A driverless forklift carries each front wheel on an axle cantilevered from a chassis cheek. This part closes the chassis ahead of the wheel and helps hold the cheek upright. Sizes in mm: x from the truck's centre line, y back from the axle, z from the floor.

- Keel (x 272 to 292, z 113 to 215), cheek (x 310 to 350, z 123 to 215) and floor plate (z 215 to 225) all end at y = −68.
- The outer skirt's inner face is at x = 450.
- The wheel is 150 in diameter, its axis at y = 0, z = 75, and spans x 354 to 442. It must not rub.
- The wheel carries 13.5 kN at x = 398. A similar cross-member at y = 105 shares the twist of the cheek.
- Nothing may stand ahead of y = −88.
- Indoor use; 300 a year.

The wheel's centre is 68 mm outside the cheek's middle, so it twists the cheek with 13.5 × 0.068 = 0.92 kNm. By their distances from the axle, this part takes about 59 % of that, 0.54 kNm, and the rear member the rest.

A flat plate standing across the truck takes this in its own plane, where it is stiff. I use S235, 8 mm thick, 178 wide and 112 high: 0.54 kNm / (8 × 112² / 6) = 32 MPa. It covers the ends of keel, cheek and floor, and butts against the skirt, so one plate ties all four and every joint is a plain weld seam.

The lower edge stops at z = 113, level with the keel. There its back corner clears the tyre by 2.9 mm. Carried down to axle height, the plate would cut into the wheel.

It is a laser-cut rectangle without holes or bends, so one drawing serves both sides.

The part in CadQuery (millimetres):

```python
"""Front plate, drawn lying flat: X runs across the truck from the plate's own edge, Y is the height above the floor, and Z the thickness, forward from the brief's y = -68."""

import cadquery as cq

HALF = 460
SKIN = 10
INNER = HALF - SKIN
SILL_TOP = 225
FRONT_LOW = 113
FRONT_PLATE = 8
KEEL_X = 272

result = (
    cq.Workplane("XY", origin=(0, FRONT_LOW, 0))
    .box(INNER - KEEL_X, SILL_TOP - FRONT_LOW, FRONT_PLATE, centered=False)
)
```
